An excavator's quick coupler hooks onto two cross pins to carry a stone grapple. Design the pin; 600 are needed a year.
- Distances are from the pin's middle. The coupler's hooks are made for 45 mm pins and may grip anywhere between -90 and +90 mm.
- At each end the pin sits in a collar with a 45 mm bore, from 90 to 138 mm out.
- The collar at one end has an 11 mm cross hole at 124 mm, for an M10 bolt that must stop the pin from turning and sliding.
- Design load: 56 kN across the pin, possibly all at mid-span. The supports act about 200 mm apart.
- It must go in by hand from one side and come out again after years in mud and rain.

Bending decides the material. With 56 kN at the middle of a 200 mm span the moment is 2.8 kN m, and a 44.8 mm bar sees 317 MPa. S355 would be almost at yield, so the pin is turned from quenched and tempered 42CrMo4 bar, which has about twice that strength.

It is ground to 44.8 mm, 0.2 mm under the collar bores, so that it slides in by hand. A 60° centre in each end holds it for grinding. Zinc plating protects it from rust.

The length is 286 mm, which leaves 5 mm proud of each collar to drive against. Chamfers of 2.5 mm lead it through the far collar. One 11 mm cross hole, 124 mm from the middle, takes the lock bolt. It lies outside the span, where there is little bending.

CAD program (CadQuery, mm):

```python
"""Mounting pin."""

import math
import cadquery as cq

M10_CLEAR = 11
PLATE = 20  # thickness of the grapple's two cheeks, which hold the collars
MAIN_PIN = 45
PIN_PLAY, PIN_PROUD, PIN_LEAD = 0.2, 5, 2.5
CENTRE_D, CENTRE_ANGLE = 8, 60  # the pins are ground between centres
COLLAR_L = 28
CHEEK_GAP = 180  # for the carrier's quick coupler: two pins of 45, 235 apart; its hooks have 45 of room round and under them

MOUNT_COLLAR_Y = CHEEK_GAP / 2 + PLATE
CENTRE_DEPTH = CENTRE_D / 2 / math.tan(math.radians(CENTRE_ANGLE / 2))

d = MAIN_PIN - PIN_PLAY
length = 2 * (MOUNT_COLLAR_Y + COLLAR_L + PIN_PROUD)
lock = MOUNT_COLLAR_Y + COLLAR_L / 2  # the cross hole, from the pin's middle
end = length / 2

# Half the section, with the lead chamfers and the centres
piece = (
    cq.Workplane("XZ")
    .polyline([
        (0, -end + CENTRE_DEPTH),
        (CENTRE_D / 2, -end),
        (d / 2 - PIN_LEAD, -end),
        (d / 2, -end + PIN_LEAD),
        (d / 2, end - PIN_LEAD),
        (d / 2 - PIN_LEAD, end),
        (CENTRE_D / 2, end),
        (0, end - CENTRE_DEPTH),
    ])
    .close()
    .revolve(360, (0, 0, 0), (0, 1, 0))
)

cross_hole = cq.Workplane("YZ").center(0, lock).circle(M10_CLEAR / 2).extrude(d, both=True)

result = piece.cut(cross_hole)
```
